- Job: cross-member that ties the two side plates of a small tracked machine together. One design serves three places.
- Datum: the member's own centre.
- Side plates: inner faces at 158 mm to left and right.
- A 2 mm floor sheet lies flat against the member's top in two places and against its underside in the third.
- In that third place it carries a lifting actuator's foot: pin 47 mm above centre, midway between the plates, pressed rearward and down with 4 kN, at 25 to 36° to the horizontal.
- In the other two, M10 bolt heads sit on the side plates 36 mm ahead and behind, 19 mm below centre. A socket needs 12 mm radius round each.
- Everything is painted in an oven after joining. Wet snow and salt.
- 1,500 a year.

The actuator's place sets the strength; the other two follow it so that one saw setting makes all three. Square tube gives the floor sheet a flat seat and its ends weld straight to the plates.

I take 40 x 40 x 2 mm S235, sawn to 316 mm. The actuator gives 4,000 N x 316 / 4 = 316 N m at mid-span. The push is slanted, so both axes bend, and the corner sees about 127 MPa against a yield of 235. Twist from the raised pin adds about 15 MPa of shear.

Half the width is 20 mm, which leaves 4 mm to a socket on the neighbouring bolts. A 50 mm tube would foul it.

Welding closes both ends, so one wall has a 5 mm vent for air that expands in the paint oven. It lies halfway between centre and end, where the bending moment is half the peak. Left open, at mid-height of the rear wall, it lets salt slush in, and water up to 15 mm deep can't run out again and rusts the bare inside. So after the oven, while the inside is dry, I close each vent with a 4.8 mm closed-end blind rivet, set in sealant. The 5 mm hole suits that rivet.

CAD program (build123d, mm):

```python
"""Chassis tube. From its centre z runs along it to the machine's left, x rearward and y up."""

import functools
from build123d import *

PLATE = 4
TRACK_X = 232
CHANNEL_W = 140
CHASSIS_X = TRACK_X - CHANNEL_W / 2
CHASSIS_IN = CHASSIS_X - PLATE
TUBE = 40
TUBE_WALL = 2
VENT_D = 5  # closed after the paint oven with a 4.8 mm closed-end blind rivet, set in sealant
CUT = Mode.SUBTRACT
piece = functools.cache


def on(point, z_dir, x_dir=None):
    """A place at point whose z runs along z_dir."""
    return Location(Plane(origin=Vector(point), z_dir=Vector(z_dir), **({} if x_dir is None else {"x_dir": Vector(x_dir)})))


def rod(a, b, d, mode=Mode.ADD, at=Location()):
    """A cylinder from a to b."""
    way = Vector(b) - Vector(a)
    with Locations(at * on(a, way)):
        Cylinder(d / 2, way.length, align=(Align.CENTER, Align.CENTER, Align.MIN), mode=mode)


def square_tube(length, vented=True):
    with BuildPart() as part:
        with BuildSketch():
            RectangleRounded(TUBE, TUBE, 2 * TUBE_WALL)
            RectangleRounded(TUBE - 2 * TUBE_WALL, TUBE - 2 * TUBE_WALL, TUBE_WALL, mode=CUT)
        extrude(amount=length / 2, both=True)
        if vented:
            rod((0, 0, length / 4), (TUBE, 0, length / 4), VENT_D, CUT)
    return part.part


@piece
def make_chassis_tube():
    return square_tube(2 * CHASSIS_IN)


result = make_chassis_tube()
```
